The single rear leg of a survey drone stands on the centreline and touches the ground directly. From its contact point, two M5 bolts cross it at 297 mm up and 130 mm forward, and at 322 mm up and 142 mm forward; they clamp it between two 3 mm metal cheeks, 8 mm apart, that reach from 285 to 335 mm up, and below them the leg passes through a 9 mm wide slot in the belly. A 3 g landing brings 326 N upward, a drift on touchdown about 80 N sideways, and 60 legs are needed a year.

The cheeks are 8 mm apart, so an 8 mm plate fits without spacers. I cut it by laser from 7075-T6, drill it and paint it.

Upward load bends the leg in its own plane, where it is deep: 326 N x 0.130 m = 42 N m at the lower bolt gives under 20 MPa. The weak direction is sideways. There, 80 N x 0.31 m along the leg = 25 N m acts on a section 8 mm thick and about 42 mm wide where it leaves the cheeks, giving about 55 MPa.

The width follows that moment, from 22 mm at the ground to 50 mm at the top, so little metal is wasted low down. The leg rakes back 24.5°, in line with the two bolts.

The bolts lie 27 mm apart along the leg and hold the 44 N m about their middle with about 1.6 kN each, or 40 MPa of bearing in the plate. The lower end is a plain half-round, which slides fore and aft over hard ground. It is only 8 mm thick, though, and digs into soft ground: even sunk to its full 22 mm width it presses with 326 N / (8 mm x 22 mm) = 1.9 MPa, far more than wet turf bears, and once caught it can take more than 80 N sideways. On such ground the drone must land on a board.

The model, in build123d:

```python
"""Rear leg. Drawn in (y, z): y runs aft along the model's X, z up along its Y. The round end touches the ground at y = 1017, z = 0."""

import math
from build123d import *

M5_CLEAR = 5.5
LEG_T = 8
REAR_FOOT_Y, REAR_LEG_RAKE, REAR_LEG_TOP, REAR_LEG_WIDE = 1022, 24.5, 334, (22, 50)
REAR_LEG_BOLTS_Z = (297, 322)


def sin(angle):
    return math.sin(math.radians(angle))


def cos(angle):
    return math.cos(math.radians(angle))


def tan(angle):
    return math.tan(math.radians(angle))


def rear_leg_y(z):
    return REAR_FOOT_Y - z * tan(REAR_LEG_RAKE)


KEEL_HOLES = [(rear_leg_y(z), z) for z in REAR_LEG_BOLTS_Z]

tip, top = (wide / 2 for wide in REAR_LEG_WIDE)
toe, head = Vector(rear_leg_y(tip), tip), Vector(rear_leg_y(REAR_LEG_TOP), REAR_LEG_TOP)
across = Vector(cos(REAR_LEG_RAKE), sin(REAR_LEG_RAKE)) * tip
with BuildPart() as leg:
    with BuildSketch():
        with BuildLine():
            ThreePointArc(toe - across, toe - Vector(0, tip), toe + across)
            Polyline(toe + across, head + Vector(top, 0), head - Vector(top, 0), toe - across)
        make_face()
        with Locations(KEEL_HOLES):
            Circle(M5_CLEAR / 2, mode=Mode.SUBTRACT)
    extrude(amount=LEG_T / 2, both=True)

result = leg.part
```
